Dusty air in a floor robot crosses from a floating brush housing to a removable dust box, and this part must keep that joint closed under 5,000 Pa of suction. Measured back from the end of the housing's throat (bore 56 x 14 mm, corners 3 mm, outside 1.8 mm off the bore, with an outside bead 1.2 mm long that stands 2.5 mm off the bore along top and sides), a fixed wall 2.2 mm thick begins at 11.8 mm, with a 70.4 x 28.4 mm hole, and the box's flat face comes to rest at 14.9 mm, square to the air path. The throat's end rises 8.5 mm and draws 3.4 mm away at each bump, and sinks 1.6 mm; the box is pushed in and pulled out by hand every few days. Yearly need: 200,000.

With 8.5 mm of sideways movement across a gap of under 12 mm, a plain sleeve would drag the housing down. Folds give the length instead: the skin is 0.6 mm thick and swings between 1 and 6.4 mm off the bore, at a pitch of 4.2 mm.

Silicone of 40 Shore A stays soft and stretches enough to be stripped off the core that forms the inside of the folds. It is compression moulded.

The same stretch fastens it without screws. The front cuff hooks over the throat's bead. The rear cuff has an outside groove, 2.45 mm wide, that snaps onto the edge of the wall's hole. The snap alone doesn't hold against the suction: 5,000 Pa pulls each long side of this cuff inward with at least 1 N over 50 mm, under which the soft silicone would sag by over 5 mm, and the groove's taller shoulder overlaps the wall by only 1.4 mm. So the groove is glued to the wall all round with silicone adhesive, and the snap keeps the cuff in place while it cures. To replace the part, the cuff has to be cut out of the wall. Beyond the wall a lip reaches 1 mm further than the box's face, so the box bends it on the way home, without a latch of its own. But the lip points inward, so suction pulls it off the box: 4 mm wide, with a modulus of 1.7 MPa, a lip 0.7 mm thick would leave the box at about 1,500 Pa of the 5,000. This one is 1.3 mm thick, which holds to about 9,700 Pa. The lip's opening is 2 mm larger all round than the throat, so it doesn't narrow the air path.

The part in build123d (millimetres):

```python
"""Bellows. Silicone of 40 Shore A. One cuff hooks over the throat's bead and one snaps into the fixed wall, where silicone adhesive holds it; the folds take up the housing's lift, and the box bends the lip by 1.
The throat's end lies at y = -51.5, with the box behind it toward -y; z is up from the floor, and the throat's middle is at x = -1.25, z = 41."""

import math
from build123d import *

SIDES = (1, -1)  # front and rear edge of each fold
ROLLER_X = -1.25
FRAME_WALL = 1.8
THROAT_HALF, THROAT_Z, THROAT_Y = 28, (34, 48), -51.5
THROAT_BEAD = (1.2, 0.7)  # length, height
BELLOWS_FOLD, BELLOWS_PITCH, BELLOWS_WALL, BELLOWS_SEAT = (1, 6.4), 4.2, 0.6, 7.2  # folds and rear cuff, measured outward from the throat's bore
BOX_Y = -66.2


def rect(x0, x1, y0, y1, r=0):
    return [(x0, y0, r), (x1, y0, r), (x1, y1, r), (x0, y1, r)]


def closed(corners):
    """A wire through corners, each one point or the three points of an arc."""
    edges = []
    for here, onward in zip(corners, corners[1:] + corners[:1]):
        if len(here) == 3:
            edges.append(Edge.make_three_point_arc(*here))
        if (onward[0] - here[-1]).length > 1e-5:
            edges.append(Edge.make_line(here[-1], onward[0]))
    return Wire(edges)


def outline(points, grow=0, z=0):
    """A closed outline through (x, y) or (x, y, corner radius), moved outward by grow."""
    if sum(a[0] * b[1] - a[1] * b[0] for a, b in zip(points, points[1:] + points[:1])) < 0:
        points = points[::-1]
    spots, corners = [Vector(p[0], p[1], z) for p in points], []
    for k, spot in enumerate(spots):
        a, b = (spot - spots[k - 1]).normalized(), (spots[(k + 1) % len(spots)] - spot).normalized()
        turn = math.atan2(a.X * b.Y - a.Y * b.X, a.dot(b))
        out = Vector(a.Y + b.Y, -a.X - b.X).normalized()
        corner = spot + out * (grow / math.cos(turn / 2))
        if len(points[k]) > 2 and points[k][2]:
            r = max(points[k][2] + grow * math.copysign(1, turn), 0.2)
            leg, rise = r * math.tan(abs(turn) / 2), math.copysign(r / math.cos(turn / 2) - r, turn)
            corners.append((corner - a * leg, corner - out * rise, corner + b * leg))
        else:
            corners.append((corner,))
    return closed(corners)


def cut(solids):
    add(solids, mode=Mode.SUBTRACT)


THROAT = rect(ROLLER_X - THROAT_HALF, ROLLER_X + THROAT_HALF, *THROAT_Z, 3)


def bellows_skin(outside):
    """The bellows' inside or outside, through sections of y and how far each stands off the throat's bore."""
    (low, high), bead_y, wall_y = BELLOWS_FOLD, THROAT_Y + THROAT_BEAD[0], BOX_Y + 3.1
    folds = []
    for k in range(4):
        half = 0.7 if k % 2 != outside else 0.25
        folds += [(THROAT_Y - 1.7 - k * BELLOWS_PITCH / 2 + way * half, (low if k % 2 else high) + BELLOWS_WALL * outside) for way in SIDES]
    if outside:
        front = [(bead_y + 1, 3.2), (THROAT_Y + 0.1, 3.5)]
        rear = [(wall_y + 2.1, high + BELLOWS_WALL), (wall_y + 0.5, BELLOWS_SEAT + 0.6), (wall_y, BELLOWS_SEAT + 0.6), (wall_y - 0.05, BELLOWS_SEAT + 0.05), (wall_y - 2.5, BELLOWS_SEAT + 0.05),
                (wall_y - 2.55, BELLOWS_SEAT + 1.4), (BOX_Y, BELLOWS_SEAT + 1.4), (BOX_Y - 0.1, 6.2), (BOX_Y - 1.2, 2.4)]
    else:
        front = [(bead_y + 1, 2), (bead_y + 0.7, FRAME_WALL - 0.2), (bead_y + 0.1, FRAME_WALL - 0.2), (bead_y, FRAME_WALL + THROAT_BEAD[1]), (THROAT_Y - 0.55, FRAME_WALL + THROAT_BEAD[1])]
        rear = [(wall_y + 1.65, 6.1), (BOX_Y + 1.23, 6.1), (BOX_Y + 0.03, 2), (BOX_Y - 1.2, 2)]  # the lip is 1.3 thick, or suction would lift it off the box
    return Solid.make_loft([Plane.XZ * outline(THROAT, off, -y) for y, off in front + folds + rear], ruled=True)


with BuildPart() as bellows:
    add(bellows_skin(True))
    cut(bellows_skin(False))

result = bellows.part
```
